- Two of these turn a dancing toy's body from side to side: 200,000 a year.
- Each stands upright in a plastic boss that travels round a circle of 3.5 mm radius, up and down as well as fore and aft. Heights count from the boss's top at mid-travel.
- The boss has a 2.975 mm hole, 9.5 mm deep.
- A nylon bush with a 3.15 mm bore stays between heights 4.1 and 9.9 while the post slides in it. A fork pushes on the bush between 7.7 and 9.7.
- The post must still back the middle of the fork at the lowest point of the circle.
- A motor cover hangs at height 16.8.
- Load: 23 N fore and aft at the fork, when a child holds the body. When a leg is forced at mid-travel, about 97 N crosswise, between heights 4.9 and 6.5.
- Greased, indoors.

The post is a plain steel pin, 3 mm across and 22 mm long, with 0.2 mm chamfers. It sits 9.5 mm deep and stands 12.5 mm proud. At the bottom of the circle its tip is at 9.0 mm, just past the middle of the fork at 8.7. At the top it reaches 16.0 mm, which leaves 0.8 mm under the motor cover.

At the lowest point the fork pushes 12.2 mm above the boss: 23 N x 12.2 mm / 2.65 mm³ = 106 MPa. A forced leg is harder: 97 N x 5.7 mm / 2.65 mm³ = 209 MPa. Headed low-carbon steel carries that. A 2 mm post would see about 700 MPa and bend.

Cutting and sizing it from wire on a header wastes no metal and leaves a smooth surface for the bush. A knurl on the buried length bites into the boss, and nickel plating keeps rust away.

The part in build123d (millimetres):

```python
"""Waist post. It stands on z = 0, its buried end, which lies 9.5 mm below the boss's top. The knurl on the buried length is not drawn."""

from build123d import *

PIN_D = 2
PIN_HEAD_D = 3.2
PIN_HEAD_H = 0.8
PIN_EDGE = 0.2
POST_D = 3
POST_L = 22


def turned(plane, sketch, mode=Mode.ADD, arc=360):
    """A profile (radius, height), revolved about the plane's normal from its x axis on."""
    section = Plane(origin=plane.origin, x_dir=plane.x_dir, z_dir=-plane.y_dir)
    revolve(section * sketch, Axis(plane.origin, plane.z_dir), arc, mode=mode)


def outline(points, grow=0, corner=0):
    with BuildSketch() as sketch:
        Polygon(*(points if sum(a[0] * b[1] - a[1] * b[0] for a, b in zip(points, [*points[1:], points[0]])) > 0 else points[::-1]), align=None)
        if grow:
            offset(amount=grow, kind=Kind.INTERSECTION)
        if corner:
            fillet(sketch.vertices(), corner)
    return sketch.sketch


def pin_profile(length, d=PIN_D, head=False):
    """Half a section of a pin, from its point up."""
    r, edge, rim, top = d / 2, PIN_EDGE, PIN_HEAD_D / 2, length + PIN_HEAD_H
    end = [(r, length), (rim, length), (rim, top - edge), (rim - edge, top), (0, top)] if head else [(r, length - edge), (r - edge, length), (0, length)]
    return [(0, 0), (r - edge, 0), (r, edge), *end]


with BuildPart() as post:
    turned(Plane.XY, outline(pin_profile(POST_L, POST_D)))

result = post.part
```
